Design the plate that carries the gripper on a desktop robot arm. It rides on the horn of a micro servo above it and has no other support. We build 300 arms a year, with one plate each.

Datum: the servo's axis and the horn's lower face.

- Horn: two arms, 1.5 mm thick, 7 mm wide at the middle and 3.8 mm at the tips, 15.5 mm from the axis. It has a 2.7 mm hole 7.5 mm out on each arm.
- The horn's centre screw goes in from below. Its head is 4 mm across and 1.6 mm high, and may not stand out of the tool face.
- Servo housing: its lowest point is 4 mm above the datum, and the plate turns under it.
- Grippers: M3 screws from below, at 45° steps on a 22 mm circle; at least four are needed. They will be given relief for fasteners under the horn's two holes.

Load 50 g; the servo stalls at 0.16 N m.

The horn should drive the plate by its shape, not by two small screws. A slot with the horn's taper and 0.1 mm of play each side runs right across the top, 2.3 mm deep. Below it, 1.7 mm of plate remains. That just hides the centre screw's 1.6 mm head in a 5 mm bore. Slot and web add up to 4 mm, a sheet thickness, so I rout a 32 mm disc from 4 mm PVC.

The top face lies 1.7 mm under the servo's housing, too little for a nut or a screw head. The gripper's holes are therefore M3 threads in the plate itself, 4 mm deep, and a screw tip may stand out by 1.5 mm at most. There are six of them. The two places on the horn's line are left out, because the slot runs there.

Two M2.5 screws through 2.7 mm holes hold horn and plate together, with their nuts below in the gripper's relief. The threads are tapped after routing.

CAD program (build123d, mm):

```python
"""Tool flange. z = 0 is the tool face, below; the horn's lower face, the brief's datum, lies at z = 1.7."""

from build123d import *

UP = (Align.CENTER, Align.CENTER, Align.MIN)
PILOT_PLAY = 0.1
M2_5_CLEAR = 2.7
M3 = 3
MICRO_HORN_HUB, MICRO_HORN_TIP, MICRO_HORN_REACH = 7, 3.8, 15.5
FLANGE_D, FLANGE_THICK, FLANGE_SLOT = 32, 4, 2.3
FLANGE_SCREW_PITCH, FLANGE_BORE = 15, 5
FLANGE_HOLES = [Vector(11, 0).rotate(Axis.Z, angle) for angle in (45, 90, 135, 225, 270, 315)]


def horn_taper(reach, play):
    """The corners of the micro servo's two-armed horn, out to that reach."""
    root = MICRO_HORN_HUB / 2 + play
    tip = root - (MICRO_HORN_HUB - MICRO_HORN_TIP) / 2 * reach / MICRO_HORN_REACH
    hub = MICRO_HORN_HUB / 4
    return [(-reach, -tip), (-hub, -root), (hub, -root), (reach, -tip), (reach, tip), (hub, root), (-hub, root), (-reach, tip)]


with BuildPart() as flange:
    Cylinder(FLANGE_D / 2, FLANGE_THICK, align=UP)
    with BuildSketch(Plane.XY.offset(FLANGE_THICK)):  # the horn lies in this slot and drives the flange
        Polygon(*horn_taper(FLANGE_D / 2 + 1, PILOT_PLAY), align=None)
    extrude(amount=-FLANGE_SLOT, mode=Mode.SUBTRACT)
    Hole(FLANGE_BORE / 2)
    with GridLocations(FLANGE_SCREW_PITCH, 0, 2, 1):
        Hole(M2_5_CLEAR / 2)
    with Locations(*FLANGE_HOLES):
        Hole(M3 / 2)

result = flange.part
```
